To rack a 2000 A breaker onto its contacts, a cross shaft takes about 120 N m from two forks and passes half to an arm at each end, where 1.35 kN acts at 45 mm. Across the breaker, from its centre plane, the bearings are 20.5 mm holes at -138 to -134 and 20.25 mm holes at 10 to 14, 54 to 58 and 108 to 112; the forks sit at 21 to 27 and 47 to 53, astride the racking nut at 27.2 to 46.8, three control cams at -72 to -66, 3.8 to 9.8 and 101.8 to 107.8, and the arms at 147 to 153 on both sides. All these hubs have 20 mm bores with a flat 7 mm from the axis, tight on the arms and loose on the rest, and must keep their angles to each other. The cradle's walls stand at ±160, and inside them, at 153.8 to 159.8 on both sides, sliding rails whose slots take the arms' pins; the shaft is pushed in from the left, 500 a year.

Seven hubs must agree in angle, and the shaft has to thread through most of them and four bearings from one side. That calls for one diameter and one flat from end to end, with no shoulder or key anywhere. I saw 20 mm bar to 306 mm, which ends flush with the arms and 0.8 mm short of the rails, chamfer both ends 0.8 mm so that they find the holes, and mill the flat 7 mm from the axis.

For strength I count it as a 17 mm round. The rail loads the right arm's pin about 47 mm outside the middle of the last bearing: 1.35 kN x 47 mm is 63 N m, or 131 MPa. The 60 N m that goes to each end adds about 63 MPa of shear. 42CrMo4 has plenty in hand for a jammed contact or a heavy hand on the crank.

The end arms are pressed on, but they don't hold the shaft endways: they stand 9 and 35 mm from the nearest bearings. The forks do that, with 0.2 mm between them and the nut on either side. The inner hubs only slip on, so they, and the shaft with them, depend on retaining compound to stay in place. If it lets go at the forks, the shaft can drift 0.8 mm and rub on a rail. The shaft is zinc-plated.

The part in build123d (millimetres):

```python
"""Levering shaft single."""

from build123d import *

CASE_PITCH = 316
CASE = 146
SHAFT = 20
SHAFT_CHAMFER = 0.8
LEVER_FLAT = 7


def extra(cases):
    """A piece for two cases is longer by one case pitch."""
    return (cases - 1) * CASE_PITCH


def rect(a0, a1, b0, b1, radius=0):
    with BuildSketch() as sketch:
        with Locations(((a0 + a1) / 2, (b0 + b1) / 2)):
            if radius:
                RectangleRounded(abs(a1 - a0), abs(b1 - b0), radius)
            else:
                Rectangle(abs(a1 - a0), abs(b1 - b0))
    return sketch.sketch


def discs(diameter, centres=((0, 0),)):
    with BuildSketch() as sketch:
        with Locations(*centres):
            Circle(diameter / 2)
    return sketch.sketch


def pad(sketch, axis, start, end, draft=0, mode=Mode.ADD, rounded=0):
    """Extrudes a sketch along an axis; with draft it narrows toward the end, whose edges may be rounded."""
    plane = {"x": Plane.YZ.offset(start), "y": Plane.XZ.offset(-start), "z": Plane.XY.offset(start)}[axis]
    solid = extrude(sketch, abs(end - start), dir=(0, 0, 1), taper=draft, mode=Mode.PRIVATE)
    if rounded:
        solid = solid.fillet(rounded, solid.edges().group_by(Axis.Z)[-1])
    if (end < start) != (axis == "y"):
        solid = mirror(solid, Plane.XY, mode=Mode.PRIVATE)
    add(plane * solid, mode=mode)


def pocket(sketch, axis, start, end, draft=0, rounded=0):
    pad(sketch, axis, start, end, draft, Mode.SUBTRACT, rounded)


cases = 1

first, last = -CASE - 7, CASE + 7 + extra(cases)
with BuildPart() as part:
    pad(discs(SHAFT), "z", first, last)
    chamfer(part.edges().filter_by(GeomType.CIRCLE), SHAFT_CHAMFER)
    pocket(rect(LEVER_FLAT, SHAFT, -SHAFT, SHAFT), "z", first, last)

result = part.part
```
